Outboard on each side of a show figure's trunk, a part hangs from a top beam and holds the outer shoulder bearing, flanged on its outboard side, 26 mm in outside diameter and loaded with up to 0.5 kN, in line with another bearing 87 mm further in. From the shoulder axis, the beam's underside is 64 mm up, with 5.5 mm screw holes 9 mm fore and aft and 4 mm dowels 19 mm fore and aft. On a rear face 25 mm back, an M8 bolt at 70 mm down holds, on the figure's right side only, a cylinder's eye that pushes almost vertically with 442 N and pulls with 399 N, 37 mm behind the axis, and an M4 screw at 38 mm down holds a hose clip; one design serves both sides, 24 a year, indoors.

All the loads lie close to one upright plane, so I use a flat plate of 12 mm 6061 aluminium. The laser cuts the outline. The top edge and the bearing seat are then milled, because their relation sets the height of the shaft.

In the top edge are two M5 threads and two dowel holes. The dowel holes are reamed together with the beam, so the seat returns to its line after dismantling. The cylinder loads the screws most when it pulls, 62 mm behind the top edge's front corner: 399 N × 0.062 m = 24.7 N m. The bearing can pull down at the same time, 25 mm behind that corner, and adds 500 N × 0.025 m = 12.5 N m. The rear M5 screw, 34 mm behind that corner, could hold both alone with 37.2 / 0.034 = 1,100 N.

The M8 thread enters the rear edge 18 mm deep, and the 12 mm thickness leaves 2 mm on each side of it. The plate ends 12 mm below that thread's axis. Its lower front slopes away, since only the rear edge is loaded there. Both sides get the M8 thread, so there is only one part to stock.

CAD program (build123d, mm):

```python
"""Shoulder plate. X is forward and Y up; sizes named _Z are heights along Y, with the shoulder axis at 306."""

import math
from build123d import *

PITCH = {2: 0.4, 3: 0.5, 4: 0.7, 5: 0.8, 6: 1, 8: 1.25, 10: 1.5}
LEAD_IN, SEAT_PRESS = 0.4, 0.01  # the ball bearing sits in K7
X, Y, Z = Vector(1, 0, 0), Vector(0, 1, 0), Vector(0, 0, 1)
SPINE_X = 25
SHOULDER_Z = 306
BEARINGS = {"F6801": (12, 21), "F6803": (17, 26)}  # bore, outside; 5 wide
TOP_Z = 370
TOP_SCREWS = (-9, 9)
TOP_DOWELS = (-19, 19)
TOP_DOWEL = (4, 16)
OUTER_T = 12
LEAN_TOP_Z = 236
ARM_CLIP_Z = 268


def drill(spots, along, d, depth, point=False):
    """Holes from spots along a direction; a blind one ends in the drill's point."""
    tools = [Solid.make_cylinder(d / 2, depth, Plane(p, z_dir=along)) for p in spots]
    if point:
        tools += [Solid.make_cone(d / 2, 0, 0.3 * d, Plane(Vector(p) + along * depth, z_dir=along)) for p in spots]
    add(tools, mode=Mode.SUBTRACT)


def tap(spots, along, m, depth):
    """Blind threads, drilled three pitches deeper."""
    drill(spots, along, m, depth)
    drill(spots, along, round(m - PITCH[m], 1), depth + 3 * PITCH[m], point=True)


def lead_in(spots, along, d, size=LEAD_IN):
    add([Solid.make_cone(d / 2 + size, d / 2, size, Plane(p, z_dir=along)) for p in spots], mode=Mode.SUBTRACT)


def ream(start, along, d, depth):
    """A seat right through, with a lead-in at both ends."""
    drill([start], along, d, depth)
    lead_in([start], along, d)
    lead_in([Vector(start) + along * depth], -along, d)


def socket(start, along, d, depth, deeper=1):
    """A blind reamed seat, drilled a little deeper."""
    drill([start], along, d, depth)
    drill([start], along, d - 0.2, depth + deeper, point=True)
    lead_in([start], along, d)


def rounded(points, r):
    """A polygon whose corners are rounded; a third figure at a point is that corner's own radius."""
    points, edges, ends = [(Vector(p[0], p[1]), p[2] if len(p) > 2 else r) for p in points], [], []
    for (a, _), (b, radius), (c, _) in zip(points[-1:] + points, points, points[1:] + points[:1]):
        u, v = (a - b).normalized(), (c - b).normalized()
        half = math.acos(max(-1, min(1, u.dot(v)))) / 2
        leg = min(radius / math.tan(half), 0.49 * (a - b).length, 0.49 * (c - b).length)
        if leg > 0.05:
            edges.append(Edge.make_tangent_arc(b + u * leg, -u, b + v * leg))
        ends.append((b + u * leg, b + v * leg) if leg > 0.05 else (b, b))
    edges += [Edge.make_line(p[1], q[0]) for p, q in zip(ends, ends[1:] + ends[:1])]
    face = Face(Wire.combine(edges)[0])
    return face if face.normal_at().Z > 0 else -face


def bearing_wall(size, thick):
    """A shoulder bearing's seat, and the milled top edge by which the beam holds and locates it."""
    ream((0, SHOULDER_Z, 0), Z, BEARINGS[size][1] - SEAT_PRESS, thick)
    tap([(x, TOP_Z, thick / 2) for x in TOP_SCREWS], -Y, 5, 12)
    for x in TOP_DOWELS:
        socket((x, TOP_Z, thick / 2), -Y, TOP_DOWEL[0], TOP_DOWEL[1] / 2 + 1, deeper=0.05)


with BuildPart() as plate:
    with BuildSketch():
        add(rounded([(-SPINE_X, LEAN_TOP_Z - 12, 6), (2, LEAN_TOP_Z - 12, 10), (SPINE_X, SHOULDER_Z - 20, 30), (SPINE_X, TOP_Z, 0), (-SPINE_X, TOP_Z, 0)], 0))
    extrude(amount=OUTER_T)
    bearing_wall("F6803", OUTER_T)
    tap([(-SPINE_X, ARM_CLIP_Z, OUTER_T / 2)], X, 4, 9)
    tap([(-SPINE_X, LEAN_TOP_Z, OUTER_T / 2)], X, 8, 18)

result = plate.part
```
